- Part of a small slipping clutch on a robot's motor shaft: it passes a spring's force to a friction ring and must turn with the shaft while sliding along it.
- The friction ring is glued to one face: 22.4 mm inside, 26.8 mm outside.
- A disc spring presses on the other face with 62 N, at 26.7 mm diameter.
- It sits on a sleeve 22 mm outside with a 1 mm wall, over a 20 mm shaft. The sleeve has two slots, 2.1 mm wide, opposite each other; a key fills the one at 0°.
- Torque to pass on: 0.34 N m.
- A fixed winding begins at 31.4 mm diameter.
- Spring travel is short, so thickness must hold within ±0.03 mm.
- 2,000 a year, running dry.

One tab does the driving, since only the slot at 180° is free. It reaches 1 mm inward and is 1.8 mm wide, which leaves 0.3 mm of play for sliding. The torque of 0.34 N m at a radius of about 10.6 mm puts 32 N on it. Over 0.85 × 1.5 mm of contact with the slot's wall that is 25 MPa, low enough for the sleeve even if it is aluminium.

The ring is 27.8 mm outside. That supports the spring's edge and the whole friction ring, and stays 1.8 mm clear of the winding all round. The bore of 22.3 mm slides freely on the sleeve. At 1.5 mm thick the ring spreads the spring's force, which arrives at the outer edge, over the friction ring's width.

It is a flat outline, laser-cut from 304 precision strip. The strip's own thickness tolerance meets the ±0.03 mm, so neither face needs machining.

The model, in CadQuery:

```python
"""Medium pressure ring."""

import cadquery as cq

KEY = 2
SLEEVE_T, CLUTCH_PLAY, LINING, PRESSURE_T, DRIVE_SLOT = 1, 0.3, (2.4, 6.8), 1.5, KEY + 0.1  # LINING: its diameters over the shaft's
SHAFT = 20

bore = (SHAFT + CLUTCH_PLAY) / 2 + SLEEVE_T

plate = (
    cq.Workplane("XY")
    .circle((SHAFT + LINING[1]) / 2 + 0.5)
    .circle(bore)
    .extrude(PRESSURE_T)
)
key = (
    cq.Workplane("XY")
    .moveTo(-bore, 0)
    .rect(2 * SLEEVE_T, DRIVE_SLOT - CLUTCH_PLAY)
    .extrude(PRESSURE_T)
)

result = plate.union(key)
```
